A dosing roller must always stop in the same position. An inductive switch sees an arm on the roller's shaft; we need the piece that holds the switch.

The shaft comes square out of a 12 mm steel side plate. Take the shaft's axis and the plate's outer face as datums. The arm turns 47 to 52 mm outside that face. Its tip is 65 mm from the axis, and its corners sweep 66 mm. The switch has an M18 × 1 barrel, 32 mm long under its collar, and a 24 mm hexagon nut. It points at the shaft from above, centred 49 mm outside the plate, with its face 68 mm from the axis. A bearing flange on the plate reaches 65 mm from the axis.

The switch weighs 70 g, but reckon with 100 N from a hand or a snagged cable. Feed dust and washing. 300 a year.

With its face at 68 mm and 32 mm of barrel, the switch's collar sits 100 mm from the shaft. A flat plate at that height, standing on edge on the side plate, is all it takes: no bend, one hole.

It is 5 mm S235, 40 mm wide and 69 mm long, which puts the 18.3 mm hole 49 mm from the side plate and leaves 20 mm beyond it for collar and nut. Its underside is 95 mm from the axis, clear of the bearing flange by 30 mm and of the arm by 29 mm.

A 100 N pull bends it at the weld with 4.9 N m, or 29 MPa, and moves the switch by about 0.05 mm. That matters, since the arm's corners pass only 2 mm from the face. It is laser-cut, then welded and painted with the tub. The switch's height is fixed by its collar, so the bracket must be welded in a jig.

CAD program (build123d, mm):

```python
"""Park bracket. Drawn about the switch: its axis is z, pointing away from the shaft, and its collar sits on z = 0, 100 mm from the shaft's axis. The side plate's outer face is at x = 49."""

from build123d import *

def flat_plate(t, outline, corner=0, holes=(), plane=Plane.XY):
    """A plate on an outline (x, y), with holes (x, y, d)."""
    with BuildPart() as plate:
        with BuildSketch(plane) as blank:
            add(Face(Wire.make_polygon(outline)))
            if corner:
                fillet(blank.vertices(), corner)
            for x, y, d in holes:
                with Locations((x, y)):
                    Circle(d / 2, mode=Mode.SUBTRACT)
        extrude(amount=t, dir=plane.z_dir)
    return plate.part


def oblong(x0, y0, x1, y1):
    return [(x0, y0), (x1, y0), (x1, y1), (x0, y1)]


CHEEK_X = 245
CHEEK_T = 12
GEAR_DEEP = 80
TORQUE_T = 8
TORQUE_BUSH = (10, 25, 20)
GEAR_SPACER = 28
GEAR_OUT = GEAR_SPACER + (TORQUE_BUSH[2] + TORQUE_T) / 2
CHEEK_OUT = CHEEK_X + CHEEK_T
DOOR_SHAFT, ROLLER_SHAFT = ((start, CHEEK_OUT + GEAR_OUT + GEAR_DEEP - 4) for start in (3 - CHEEK_X, -CHEEK_OUT - 47))

reach = -ROLLER_SHAFT[0] + 2 - CHEEK_OUT

result = flat_plate(5, oblong(-20, -20, reach, 20), 0, [(0, 0, 18.3)], Plane.XY.offset(-5))
```
